Behind an aircraft seat, a plywood bulkhead has an opening of 300 × 176 mm that leads to the electronics. It needs a removable cover, 12 a year, that also carries two power converters on its rear face. Take the centre of the opening as zero. The bulkhead has threaded M5 inserts at ±170 mm across and ±68 mm up and down.

Each converter is 70 mm wide, 110 mm high and 32 mm deep, weighs 0.48 kg and hangs through the opening. The converters are centred 75 mm either side and 8 mm above the centre, each with two tapped M5 holes 90 mm apart, one above the other. A hard landing brings 3.9 g. The place is dry, and the cover is reached from the front once the seat is out.

One flat plate does both jobs, so the converters come out with the cover and their screws stay reachable from the front.

The load is small: 0.96 kg × 9.81 × 3.9 = 37 N in a hard landing. A 1.5 mm sheet of 5052 is enough, laser cut with no bends. Being metal, it also spreads the converters' heat.

The plate is 368 × 196 mm. It laps the opening by 34 mm at each side, where the inserts are, and by 10 mm above and below. The corners have an 8 mm radius so they do not catch hands or cables. All eight holes are 5.5 mm, which gives an M5 screw 0.25 mm all round to find inserts set by hand in wood. Four hold the cover and four the converters.

The model, in CadQuery:

```python
"""Service cover. It carries the converters; y points up, and the centre of the opening lies at y = 122."""

import cadquery as cq

CONVERTER_AT = (75, 130)
CONVERTER_SCREWS = 90
COVER = (368, 196, 1.5)
COVER_LEVEL = 122
COVER_SCREWS = (340, 136)


def both_sides(points):
    return [(side * x, y) for x, y in points for side in (-1, 1)]


COVER_BOLTS = [(COVER_SCREWS[0] / 2, COVER_LEVEL + way * COVER_SCREWS[1] / 2) for way in (-1, 1)]
CONVERTER_BOLTS = [(CONVERTER_AT[0], CONVERTER_AT[1] + way * CONVERTER_SCREWS / 2) for way in (-1, 1)]

result = (
    cq.Workplane("XY")
    .center(0, COVER_LEVEL)
    .rect(*COVER[:2])
    .extrude(COVER[2])
    .edges("|Z")
    .fillet(8)
    .cut(
        cq.Workplane("XY")
        .pushPoints(both_sides(COVER_BOLTS + CONVERTER_BOLTS))
        .circle(2.75)
        .extrude(COVER[2])
    )
)
```
